Each side of a robot's forearm ends in a 3 mm aluminium wall with a slot 48 mm wide, open at the tip and rounded about the wrist axis. The wrist slides in through the slots; a bearing carrier then closes each side from outside. It holds a 10 × 26 × 8 mm ball bearing whose inner face is flush with the wall's inside. The shaft's end screw and its 15 mm washer stand 6.2 mm out from the bearing and turn, so they must be shielded. M5 nuts sit in the wall 20 mm either way along the forearm and 35 mm either way across. The wall's tip radius is 61 mm. Belts pull the bearing toward the elbow with up to 1.3 kN. 120 a year, in powder.

Everything but the screw holes is round, so the carrier is turned from aluminium 6061-T6 and drilled.

A spigot of 47.8 mm fits the slot and fills the wall's 3 mm. The belts pull it into the slot's rounded end, where 1.3 kN on the 2.5 mm that its chamfer leaves gives only 11 MPa, so the screws are not left to carry it in shear.

The flange is 96 mm across and 5 mm thick. It takes four M5 screws, two on each side of the slot, and so ties the slot's open lips together. It stays 13 mm inside the wall's tip.

The bearing goes in from the inside, into a tight seat 8 mm deep, against a shoulder. A 36 mm boss rises to 13 mm round the shaft's end; its 20 mm bore clears the washer and hides the turning screw head 1.8 mm below the rim.

The model, in CadQuery:

```python
"""Wrist flange."""

import cadquery as cq

FORE_WALL = 3
NOTCH_W = 48
FLANGE_D, FLANGE_T, FLANGE_BOSS, FLANGE_SCREWS = 96, 5, 36, (20, 35)
CLEAR = {3: 3.4, 4: 4.5, 5: 5.5, 6: 6.6, 8: 9, 10: 11, 12: 13.5, 16: 17.5}
PRESS = 0.012  # a bearing's seat is so much smaller than its outer ring: M7


def seat(outside):
    """The radius of the seat for a bearing of that size."""
    return (outside - PRESS) / 2


def make_wrist_flange():  # z = 0 lies on the forearm's side; it holds a bearing 6000
    bore, spigot, rim, boss = seat(26), NOTCH_W / 2 - 0.1, FLANGE_D / 2, FLANGE_BOSS / 2
    outline = [
        (bore, -FORE_WALL + 0.5),
        (bore + 0.5, -FORE_WALL),
        (spigot - 0.5, -FORE_WALL),
        (spigot, -FORE_WALL + 0.5),
        (spigot, 0),
        (rim, 0),
        (rim, FLANGE_T - 0.8),
        (rim - 0.8, FLANGE_T),
        (boss, FLANGE_T),
        (boss, 13 - 1),
        (boss - 1, 13),
        (10 + 1, 13),
        (10, 13 - 1),
        (10, 5),
        (bore, 5),
    ]
    flange = cq.Workplane("XZ").polyline(outline).close().revolve(360, (0, 0, 0), (0, 1, 0))
    x, y = FLANGE_SCREWS
    screws = (
        cq.Workplane("XY")
        .rarray(2 * x, 2 * y, 2, 2)
        .circle(CLEAR[5] / 2)
        .extrude(FLANGE_T)
    )
    return flange.cut(screws)


result = make_wrist_flange()
```
